The front of a laboratory instrument needs a wipeable skin through which gloved fingers press eight switches. It lies in a recess of 96 x 70 mm with 4.5 mm corner radii. From the recess's centre, the switch buttons stand at x ±7.3 and ±21.9, y 0 and -15; their tops are 0.5 mm above the recess's floor and travel 0.25 mm. A display filter of 67.5 x 18.5 mm lies flush in the floor, centred at y 15.5, and must be held at its edges but stay in view. The skin meets 70% ethanol daily, and 3,000 a year are wanted.

Pressing through a closed surface calls for a thin, flexible sheet. I use 0.26 mm polyester, emboss the keys in a heated tool and trim the outline.

At 95 x 69 mm the film leaves 0.5 mm all round in the recess, so it can be laid in by hand.

Each key is raised by 0.6 mm. Its underside then clears the button by 0.1 mm, so the film does not hold a switch down, and little travel is lost. The key's top is 10 mm square, large enough for a gloved finger, and its flanks slope at 45 degrees. Between the keys at least 3.4 mm of flat film remains, which the adhesive holds down.

A window of 62.5 x 13.5 mm leaves the display open. The film laps the filter by 2.5 mm on every side and so holds it and covers its joint.

The part in CadQuery (millimetres):

```python
"""Panel film."""

import cadquery as cq

FILM_W, FILM_H, FILM_R, FILM_T, EMBOSS = 95, 69, 4, 0.26, 0.6
KEY, KEY_R, KEY_PITCH, KEY_ROWS = 10, 2, 14.6, (0, -15)
KEYS = [((k - 1.5) * KEY_PITCH, y) for y in KEY_ROWS for k in range(4)]
DIGITS_Y, FILTER_W, FILTER_H, FILTER_R = 15.5, 62.5, 13.5, 2.2


def key_pads(z):
    """The eight embossed keys, standing on z."""
    outlines = (
        cq.Sketch()
        .push(KEYS)
        .rect(KEY + 2 * EMBOSS, KEY + 2 * EMBOSS)
        .reset()
        .vertices()
        .fillet(KEY_R + EMBOSS)
        .reset()
    )
    return (
        cq.Workplane("XY")
        .workplane(offset=z)
        .placeSketch(outlines)
        .extrude(EMBOSS, taper=45)
    )


window = (
    cq.Workplane("XY")
    .center(0, DIGITS_Y)
    .rect(FILTER_W, FILTER_H)
    .extrude(FILM_T)
    .edges("|Z")
    .fillet(FILTER_R)
)

film = (
    cq.Workplane("XY")
    .rect(FILM_W, FILM_H)
    .extrude(FILM_T)
    .edges("|Z")
    .fillet(FILM_R)
    .cut(window)
    .union(key_pads(FILM_T))
    .cut(key_pads(0))
)

result = film
```
